Under a floor scrubbing robot, five equal rods hang from a 4.76 mm plate: two guide the scrubbing unit up and down in plastic sleeves of 9.7 mm bore, two carry rubber stops for the wheel arms, and one centres a spring. Each stands in a recess 9.6 mm wide and 1.5 mm deep in the plate's underside, over a 5.5 mm through hole, and whatever slides on it goes on from below, reaches down to 91.7 mm under the plate and must not drop off, yet must come off for service. A jammed brush drags with 100 N at the floor, 156 mm below the plate, shared by two rods; it is wet there, other parts rise to 99 mm under the plate, and 5,000 rods are needed a year.

The sleeves call for a smooth, round, rustless rod, so I start from ground 9.525 mm (3/8 inch) bar in stainless 303. It runs in the 9.7 mm bore as bought. Only the ends are turned.

The upper end is tapped M5, 16 mm deep, for a screw through the plate, and the recess locates it. A jam puts 50 N × 156 mm = 7.8 N m on the root. Round the tapped hole that gives about 100 MPa, which the steel takes.

The lower end has a groove 1 mm wide and 7 mm in diameter for a snap-on clip. The groove starts 92.2 mm below the plate, just under the sleeves' lowest point. The rod ends 95.2 mm below the plate, clear of what rises there. A 0.8 mm chamfer leads sleeves and stops on.

CAD program (build123d, mm):

```python
"""Guide rod, upright as it hangs. z = 0 is the floor; the plate's underside is at CHASSIS_Z0 = 156.24."""

from math import radians, tan
from build123d import *

X = Vector(1, 0, 0)
Z = Vector(0, 0, 1)
FAR = 900  # beyond everything, for cuts that run right through
THICK = 4.76
CHASSIS_Z1 = 161
CHASSIS_Z0 = CHASSIS_Z1 - THICK
ROD_THREAD = 16
ROD_SOCKET = 1.5
ROD_D = 9.525
ROD_Z0 = 61
ROD_CLIP_Z = 63
ROD_GROOVE = 7


def cut(*tools):
    add(list(tools), mode=Mode.SUBTRACT)


def outline(*corners):
    """A face in XY through corners (x, y) or (x, y, radius)."""
    face = Face(Wire.make_polygon([c[:2] for c in corners]))
    face = face if face.normal_at().Z > 0 else Face(Wire.make_polygon([c[:2] for c in corners[::-1]]))
    for x, y, radius in (c for c in corners if len(c) > 2):
        face = face.fillet_2d(radius, [face.vertices().sort_by_distance((x, y, 0))[0]])
    return face


def pin(d, z0, z1, x=0, y=0, draft=0, on=Plane.XY):
    """A round boss or hole from z0 to z1 over a plane."""
    foot, length = Plane((x, y, z0), X, Z if z1 > z0 else -Z), abs(z1 - z0)
    return on * (Solid.make_cone(d / 2, d / 2 - length * tan(radians(draft)), length, foot) if draft else Solid.make_cylinder(d / 2, length, foot))


def pins(d, z0, z1, points, draft=0, on=Plane.XY):
    return [pin(d, z0, z1, x, y, draft, on) for x, y in points]


def drill(d, points, z0=-FAR, z1=FAR, on=Plane.XY):
    cut(*pins(d, z0, z1, points, on=on))


def turned(*profile):
    """A body of revolution about z through corners (diameter, z) or (diameter, z, radius)."""
    return Solid.revolve(Plane.XZ * outline(*[(d / 2, *rest) for d, *rest in profile]), 360, Axis.Z)


def tube(d, bore, z0, z1):
    return turned((bore, z0), (d, z0), (d, z1), (bore, z1))


top = CHASSIS_Z0 + ROD_SOCKET
with BuildPart() as rod:
    add(turned((0, ROD_Z0), (ROD_D - 1.6, ROD_Z0), (ROD_D, ROD_Z0 + 0.8), (ROD_D, top - 0.3), (ROD_D - 0.6, top), (0, top)))
    cut(tube(ROD_D + 1, ROD_GROOVE, ROD_CLIP_Z, ROD_CLIP_Z + 1))
    drill(5, [(0, 0)], top - ROD_THREAD)

result = rod.part
```
